- Covers the back of a 7 inch touchscreen on the inner side of a clear guard door, and keeps hands off its wiring.
- Datum: middle of the box's mouth, on the pane.
- The screen's body fills 186 x 138 mm and stands 25 mm off the pane, with its plug and cable behind it.
- Two steel bars, 12 x 12 x 298 mm, lie against the pane with their middles 132.5 mm above and below the datum. They become part of the box and take the screws that hold it.
- One 5 mm cable leaves sideways, toward the door's hinges and 100 mm above the datum, through a snap-in bush for a 16 mm hole, with a 20 mm flange.
- Swings with the door. Indoors.
- 20 a year.

Since the bars must be joined to it, the box is steel: a five-sided pan of 1.5 mm DC01, laser-cut and bent, about 2.4 kg.

Its outside height is 280 mm, so the 277 mm inside just takes both bars against the walls, where they can be welded. The 338 mm width clears their 298 mm length at both ends. The depth of 93 mm leaves over 60 mm behind the screen for the plug and the cable's bend.

The 16 mm cable hole is in one side wall, 20 mm from the closed back. There the bush's 20 mm flange lies on flat sheet, clear of the bend. It is cut in the flat blank.

Corners are relieved and open. That spares four seams, and a cover against touch does not need to be tight.

The part in CadQuery (millimetres):

```python
"""Screen box.

The origin is the middle of the closed back's outside; the mouth, on the pane, lies at z = -93.
y points up, and -x toward the door's hinges.
"""

import cadquery as cq

HOOD_T = 1.5
SCREEN_BOX = (338, 280, 93)
SCREEN_BOX_WAY = (100, -20)  # for the cable


def folded(plane, across, depth, thickness, along):
    """Sheet bent into a channel, with an inside radius of one thickness."""
    edge, bend = across / 2, 2 * thickness
    return (
        cq.Workplane(plane)
        .moveTo(-edge, -depth)
        .vLineTo(-bend)
        .tangentArcPoint((bend, bend))
        .hLineTo(edge - bend)
        .tangentArcPoint((bend, -bend))
        .vLineTo(-depth)
        .hLine(-thickness)
        .vLineTo(-bend)
        .tangentArcPoint((-thickness, thickness))
        .hLineTo(-edge + bend)
        .tangentArcPoint((-thickness, -thickness))
        .vLineTo(-depth)
        .close()
        .extrude(along / 2, both=True)
    )


def pan(length, width, depth, thickness):
    """A sheet with its face on z = 0 and four flanges toward -z; the corners are relieved and open."""
    relief = 5 * thickness
    return folded("XZ", length, depth, thickness, width - relief).union(
        folded("YZ", width, depth, thickness, length - relief)
    )


way = cq.Workplane("YZ").center(*SCREEN_BOX_WAY).circle(16 / 2).extrude(-SCREEN_BOX[0] / 2)

result = pan(*SCREEN_BOX, HOOD_T).cut(way)
```
